In the foam barrel of a fire monitor, a solid jet has to be spread until it touches the barrel's wall, so that it drags air along and foams. Design the body that spreads it.

The jet is 28 mm across and carries 24 L/s of foam solution at 39 m/s. The barrel's bore is 102 mm. Take the tip's exit plane as datum. A flat cross, 3 mm thick with an 11 mm hub, stands square to the jet with its near face 21 mm downstream. The hub has a 4.5 mm hole on the jet's axis, and an M4 × 12 screw comes through it from downstream. Nothing may reach back into the tip. Most of the jet must pass unblocked. 300 a year; wet, with foam concentrate.

A pointed cone parts the jet evenly all round. I make it 12 mm across, which covers (12/28)² = 18% of the jet, and 20 mm long, so its nose stands 1 mm clear of the tip.

The flank rises from a 1 mm flat nose to full width over 16 mm, a half angle of 19°. Even if it turned the whole jet by 19°, the push would be 24 × 39 × (1 - cos 19°) = 51 N, so one screw is enough. How well it foams has to be tested.

The last 4 mm are cylindrical and cover the cross's 11 mm hub. The M4 thread is 10.5 mm deep for the 9 mm of screw that comes through. The drilled core ends where the cone is still 6 mm across, leaving about 1.4 mm of wall.

It is turned from 304 bar and parted off, then the base is faced and tapped.

The model, in FreeCAD:

```python
"""Breaker cone. z runs downstream from its base on the cross, 21 mm past the tip's exit plane, so the nose is at z = -20."""

import FreeCAD as App
import Part
from FreeCAD import Vector

PITCH = {2.5: 0.45, 3: 0.5, 4: 0.7, 5: 0.8, 6: 1, 10: 1.5, 12: 1.75}
CONE_D, CONE_L, CONE_THREAD = 12, 20, 10.5  # the cone that spreads the jet over the barrel, where it draws air and foams


def drilled(shape, diameter, depth):
    return shape.cut(Part.makeCylinder(diameter / 2, depth, Vector(0, 0, -depth)))


def tapped(shape, size, depth):
    """A blind thread, and the drilled hole that goes three pitches on."""
    shape = drilled(shape, size, depth)
    return drilled(shape, size - PITCH[size], depth + 3 * PITCH[size])


cone = Part.makeCone(0.5, CONE_D / 2, CONE_L - 4, Vector(0, 0, -CONE_L))
cone = cone.fuse(Part.makeCylinder(CONE_D / 2, 4, Vector(0, 0, -4))).removeSplitter()
cone = tapped(cone, 4, CONE_THREAD)

result = cone
Part.show(result)
```
